The handle housing of a golf trolley is fixed at the chosen height by a cam lever that presses this part onto the handle tube. Measured square to the tube from its axis, the tube's painted top is at 20 mm; the cam's surface is at 26.6 mm when shut and 28.0 mm when open. This is with the tube in the middle of the housing's openings, where it has 0.25 mm of play above and below. The part slides in a guide in the housing, 14.2 mm along the tube and 13.8 mm across, which widens slightly away from the tube. Shut, it must keep the housing from sliding under 109 N along the tube, without scratching the paint; open, it must let go completely. It meets rain and grit. Plan for 8,000 a year.

With the tube in the middle of its play, there is 6.6 mm between cam and tube when shut and 8.0 mm when open. A block 7.7 mm high is therefore loose by 0.3 mm with the lever open, and still by 0.05 mm when the housing rests on the tube. Shut, it first pushes the tube through its 0.25 mm of play onto the far side of the housing, which leaves 0.85 mm of the 1.1 mm as squeeze. That is 11 % of its height, so an error of 0.1 mm in tube, housing or cam changes the force by only about 12 %. A hard pad would need those parts to match within hundredths of a millimetre.

TPU is elastic enough for this, grips paint without marking it, and stands up to the cam rubbing on it. With a modulus of about 20 MPa, 11 % over 183 mm² gives roughly 400 N. Friction of 0.3 then holds 120 N against the 109 N needed. The tube bears just as hard on the far side of the housing, where a friction of 0.2 adds 80 N. The true force is to be tested, since the cam touches along a line.

In plan it is 14 × 13.6 mm with 1 mm corners, an easy slide in its guide. It narrows by 1° toward the tube, which is also the draft for moulding.

The part in CadQuery (millimetres):

```python
"""Clamp pad. Free height; fitted, the cam squeezes it onto the tube.

Z = 0 is the face on the tube, 20 mm from the tube's axis; Z points to the cam, and X runs along the tube.
"""

import cadquery as cq

DRAFT = 1
TUBE = (40, 34, 1.6, 11)  # depth, width, wall, corner radius
LEVER_PIVOT = (-3, 33)
LEVER_HALF = 6.8
CAM_R = 5
CAM_THROW = 1.4
PAD_SQUEEZE = 0.55

pad_plan = cq.Sketch().rect(2 * (CAM_R + 2), 2 * LEVER_HALF).vertices().fillet(1)

high = LEVER_PIVOT[1] - CAM_R - CAM_THROW - TUBE[0] / 2 + 2 * PAD_SQUEEZE

result = (
    cq.Workplane("XY", origin=(0, 0, high))
    .workplane(invert=True)
    .placeSketch(pad_plan)
    .extrude(high, taper=DRAFT)
)
```
